We need a round blade that cuts a graft of 7.0 mm, within 0.05 mm, from a wet cornea up to 0.8 mm thick. The graft must come out with a clean, upright side.

Heights are from the cutting edge.
- The tissue lies in a plastic well of 8 mm radius. The edge comes down on the axis and stops on the plastic.
- A nylon cap holds the blade. Its seat starts at 8.2 mm and ends at a flat shoulder at 13.5 mm. The shoulder has a 7.1 mm opening.
- The seat's bore is 7.7 mm, 0/-0.085. Its four jaws can spread by 0.2 mm on the diameter.
- Thrust: up to 100 N.

It is used once, after gas sterilising. Yearly need: 30,000.

The graft takes the size of the edge, so the bore is a straight 7.0 mm and the only bevel, 20 degrees, lies outside. The edge is then the bore itself.

The wall is 0.13 mm thick for the first 1.1 mm. Tissue 0.8 mm thick reaches 0.98 mm up the outside, because the well slopes, so only the thin wall enters it. At 100 N this wall carries 100 N / 2.9 mm² = 34 MPa.

Above it the tube widens to a 7.8 mm shank, 0.10 to 0.19 mm tight in the jaws. The length of 13.5 mm puts its end on the shoulder, and a small chamfer there leads it in.

Stainless 420 hardens to 54 HRC and resists wet tissue. The blade is turned from rod in one chucking, so that bore and outside run true, then hardened, ground, honed and electropolished.

The part in CadQuery (millimetres):

```python
"""Blade. A straight bore, and one honed bevel outside on a thin cutting wall."""

from math import radians, tan
import cadquery as cq

CUT_D, SHANK_D, SHANK_Z, BLADE_L = 7, 7.8, 1.9, 13.5
CUT_WALL, CUT_L, BEVEL, BLADE_LEAD = 0.13, 1.1, 20, 0.1


def blade_outside():
    """The blade's outer profile as (r, z), from the edge to the top."""
    bore, shank = CUT_D / 2, SHANK_D / 2
    return [(bore, 0), (bore + CUT_WALL, CUT_WALL / tan(radians(BEVEL))), (bore + CUT_WALL, CUT_L),
            (shank, SHANK_Z), (shank, BLADE_L - 3 * BLADE_LEAD), (shank - BLADE_LEAD, BLADE_L)]


points = [*blade_outside(), (CUT_D / 2, BLADE_L)]

result = cq.Workplane("XZ").polyline(points).close().revolve(360, (0, 0, 0), (0, 1, 0))
```
